Running inside another hollow shaft, this shaft takes the drive for a robot's tool flange from a spur wheel to a long tube. Counted from its rear end: a 12x28x8 bearing that floats in its housing lies at 0 to 8 mm; the wheel, with an 11.98 mm bore and a 4 mm keyway, at 8 to 22; the hollow shaft's 15 mm bore at 23.5 to 189; a 14x22x4 lip seal at 189.2 to 193.2; a 12x24x6 bearing that must locate the shaft lengthwise at 197.2 to 203.2; and the tube, with a 21-tooth, module 0.5 internal spline 22.5 mm deep, from 211.2. Seal and bearing are pushed on from the tube's end, peak torque is 14.6 N m both ways at 2,500 rpm, and 300 are made a year.

The bore of 15 mm caps the shaft at 14, which is also the seal's size, so I run 14 mm from the wheel to the seal. It is 233.2 mm long and turned from 42CrMo4 bar, hardened and tempered, each end close to the collet because it is so slender.

Both bearings and the wheel sit on ground 12.01 mm seats. The wheel is pressed on against the 14 mm shoulder, with a 4 by 12 mm keyseat behind the press fit. Grooves on both sides of the front bearing take circlips, which locate the shaft; the rear bearing floats.

The spline has 21 teeth of module 0.5, 18 mm long and 11.5 mm over the tips, so the 12 mm bearing slides over it. A neck of 9.2 mm lets the hob run out. It is the weakest section, with 16 × 14,600 / (π × 9.2³) = 95 MPa in shear, which this steel bears easily. A 20° cone leads the seal's lip on to the 14 mm journal.

The model, in CadQuery:

```python
"""J6 input shaft."""

import math
import cadquery as cq

LEAD = 0.5  # lead-in chamfer of bores, pilots and shaft ends
CONE = 20  # degrees, of the lead-in over which a seal's lip is pushed
PLAY = 0.04  # comes off a pilot or a shaft that slides into its bore
TIGHT = 0.01  # goes on a shaft that is pressed into its bore

SPLINE_PLAY = 0.02
PRESSURE_ANGLE = math.radians(20)


def spline_points(module, teeth, play=0):
    """The outline of the teeth. Their short involute flanks are drawn straight."""
    slope = math.tan(PRESSURE_ANGLE - math.pi / 2 / teeth)
    side = [(module * (teeth / 2 + rise), module * (math.pi / 4 - rise * slope) - play / 2) for rise in (-1.25, 1.2)]
    tooth = [*((x, -y) for x, y in side), *side[::-1]]
    points = []
    for k in range(teeth):
        c, s = math.cos(2 * math.pi * k / teeth), math.sin(2 * math.pi * k / teeth)
        points += [(x * c - y * s, x * s + y * c) for x, y in tooth]
    return points


INNER_D = 12
KEY_WIDTH = 4
KEY_LENGTH = 12
KEY_IN_SHAFT = 2.5
SPLINE_MODULE, SPLINE_TEETH = 0.5, 21
NECK_D, NECK_LENGTH = 9.2, 8  # lets the hob run out


def tip(module, teeth):
    return module * (teeth + 2)


SEAL_TIP = 12.1  # DIN 3760: the diameter at which a shaft's lead-in cone begins
CLIP_D = 11.5  # DIN 471: groove diameter
BORE_CLIP_LAND = 2
GROOVE_WIDTH = {1: 1.1, 1.2: 1.3}
J5_INPUT_X, J6_INPUT_X = -111.5, -88  # where the hollow shaft and this one begin, forward being minus
J5_INPUT_END = 183
STUB_BEARING = BORE_CLIP_LAND + GROOVE_WIDTH[1.2] + 6
J6_INPUT_SEAT = J6_INPUT_X - J5_INPUT_X + J5_INPUT_END - STUB_BEARING
J6_TEETH = 18
J6_STUB = 36
INNER_WAIST = 14
INNER_FIT = INNER_D + TIGHT
J6_WHEEL_KEY = 15

end = J6_INPUT_SEAT + J6_STUB
waist = J6_INPUT_SEAT - GROOVE_WIDTH[1]
bearing_end = J6_INPUT_SEAT + 6
neck_end = end - J6_TEETH
neck_start = neck_end - NECK_LENGTH
fit, journal, clip = INNER_FIT / 2, INNER_WAIST / 2, CLIP_D / 2
pilot, neck = (INNER_D - PLAY) / 2, NECK_D / 2
spline_tip = tip(SPLINE_MODULE, SPLINE_TEETH) / 2
cone_length = (INNER_WAIST - SEAL_TIP) / 2 / math.tan(math.radians(CONE))

# A half section (radius, z) to be revolved about z.
section = [
    (0, 0),
    (fit - LEAD, 0),
    (fit, LEAD),
    (fit, 22),
    (journal, 22),
    (journal, waist - cone_length),
    (SEAL_TIP / 2, waist),
    (clip, waist),
    (clip, J6_INPUT_SEAT),
    (fit, J6_INPUT_SEAT),
    (fit, bearing_end),
    (clip, bearing_end),
    (clip, bearing_end + GROOVE_WIDTH[1]),
    (pilot, bearing_end + GROOVE_WIDTH[1]),
    (pilot, neck_start - LEAD),
    (pilot - LEAD, neck_start),
    (neck, neck_start),
    (neck, neck_end),
    (spline_tip - LEAD, neck_end),
    (spline_tip, neck_end + LEAD),
    (spline_tip, end - LEAD),
    (spline_tip - LEAD, end),
    (0, end),
]
shaft = cq.Workplane("XZ").polyline(section).close().revolve(360, (0, 0, 0), (0, 1, 0))

# A keyseat on +x
keyseat = (
    cq.Workplane("YZ", origin=(INNER_D / 2 - KEY_IN_SHAFT, 0, J6_WHEEL_KEY))
    .placeSketch(cq.Sketch().rect(KEY_WIDTH + 0.002, KEY_LENGTH).vertices().fillet(KEY_WIDTH / 2))
    .extrude(KEY_IN_SHAFT + 0.5)
)

# The gaps between the shaft's teeth
gaps = (
    cq.Workplane("XY", origin=(0, 0, neck_end))
    .circle(spline_tip + 1)
    .polyline(spline_points(SPLINE_MODULE, SPLINE_TEETH, SPLINE_PLAY))
    .close()
    .extrude(J6_TEETH)
)

result = shaft.cut(keyseat).cut(gaps)
```
